With the case shut, the camera must not lift out of its cavity, even upside down. Something in the lid has to close that cavity, and also wall off a flat pocket beside it for cables up to 5 mm thick.

Datum: centre of the lid's outline, y toward the hinge. The lid's inner face is flat over 205 x 141 mm, with 16.5 mm corners. It lies 7 mm from the top of the padded insert when shut. In the insert, the camera's cavity and one beside it span x = ±95 mm and y = -63 to -23 mm, with a finger groove up to y = -13. The next row of cavities starts at y = -1; the pocket should cover that row. Stretch mesh with an elastic hem, each 0.5 mm thick, closes the pocket and laps onto the part that walls it off.

The contents press with 15 N at most. The lid must shut without force. 50,000 a year.

To shut without force, the pad must stop just short of the insert: 6 mm of foam in a 7 mm space leaves 1 mm. The mesh and its hem, 1 mm together, just fit into that where they lap onto the pad. Its edge then also gives the pocket a depth of 6 mm, enough for 5 mm cables.

I cut it from closed-cell foam sheet on a steel-rule die, in one layer, and glue it to the lid. The outline follows the lid at 203.7 mm wide with 15.8 mm corners, so it stays on the flat and does not ride up the rounded edge.

Toward the hinge it ends in a straight cut at y = -5. That lies between the camera's finger groove, which ends at -13, and the next row of cavities at -1. The pad thus closes both front cavities whole and leaves the others to the pocket. On the camera's cavity alone, 15 N would be about 3 kPa, too little to crush such foam.

The model, in FreeCAD:

```python
"""Lid pad. Closes on the camera and walls off the pocket; it lies on the flat of the lid's crown."""

from math import radians, tan

import FreeCAD as App
import Part
from FreeCAD import Vector

LENGTH, HEIGHT, CORNER, DRAFT = 232, 168, 30, 4
LID = (16.5, 13)
SLOPE = tan(radians(DRAFT))
PAD_T = 6
PAD_EDGE = -5

# The rim's outline, moved inward onto the flat (out is negative)
out = -LID[1] - LID[0] * SLOPE
bottom = -(HEIGHT / 2 + out)

length = LENGTH + 2 * out
pad = Part.makeBox(length, PAD_EDGE - bottom, PAD_T, Vector(-length / 2, bottom, 0))
corners = [
    e for e in pad.Edges
    if e.BoundBox.ZLength > PAD_T / 2 and e.CenterOfMass.y < bottom + 1
]
pad = pad.makeFillet(CORNER + out, corners)

result = pad
Part.show(result)
```
